Drives and control arms on our press are clamped to upright square tubes, so that the tubes need no holes. Please design the loose plate behind the tube.

The tube is 50 x 50 x 4 mm with 6 mm outer corner radii. The fixed half, on the opposite face, has four M8 threads. From the tube's centreline they lie 29.5 mm to each side, and 24 mm above and below the clamp's middle. The screws come through your plate and past the tube.

The hardest case is a press drive that pushes with 1.87 kN along the tube's face at every stroke, on a line that passes 42 mm beside the clamp's middle. To hold that by friction with a good reserve, each screw is tightened to 10 kN. Expect steam and damp. Yearly need: 200.

Four screws at 10 kN and a friction of 0.15 hold 6 kN on one face alone, or 1.5 kN at each screw. The push takes 0.47 kN of that. Its twist, 1.87 kN x 42 mm = 79 N m, takes up to 0.64 kN more at the edges of the tube's flat, about 31 mm from the clamp's middle. The worst corner so carries 1.11 kN: it holds, but with a reserve of only 1.35. Tighten the drive's screws to 15 kN, which class 8.8 bears, and the reserve is 2. The plate's job is to carry that preload without bending.

The tube's flat ends 19 mm from its centre, so each pair of screws pulls 10.5 mm outside the support: 20 kN x 10.5 mm = 210 N m. On a 70 mm long plate, 12 mm thick, that is 125 MPa. At 8 mm it would be 281 MPa, beyond the yield of S235. With 15 kN in each screw the 12 mm plate sees 188 MPa, still below that yield.

I make it 80 x 70 x 12 mm, laser cut with its four 9 mm holes in the same pass. The 80 mm width leaves room for the screw heads. The plate is symmetrical, so it can't be fitted the wrong way round. The 4 mm corner radii and tumbling take off the sharp edges before powder coating.

The part in build123d (millimetres):

```python
"""Clamp plate."""

from build123d import *

CLEAR = {3: 3.4, 4: 4.5, 5: 5.5, 6: 6.6, 8: 9, 10: 11}
CLAMP_PITCH = (59, 48)
CLAMP_SIZE = (80, 70)
CLAMP_T = 12


def corners(w, h, x=0, y=0):
    return [(x + i * w / 2, y + j * h / 2) for j in (-1, 1) for i in (-1, 1)]


def pierce(d, points):
    with Locations(*points):
        Circle(d / 2, mode=Mode.SUBTRACT)


CLAMP_SCREWS = corners(*CLAMP_PITCH)

with BuildPart() as plate:
    with BuildSketch():
        RectangleRounded(*CLAMP_SIZE, 4)
        pierce(CLEAR[8], CLAMP_SCREWS)
    extrude(amount=CLAMP_T)

result = plate.part
```
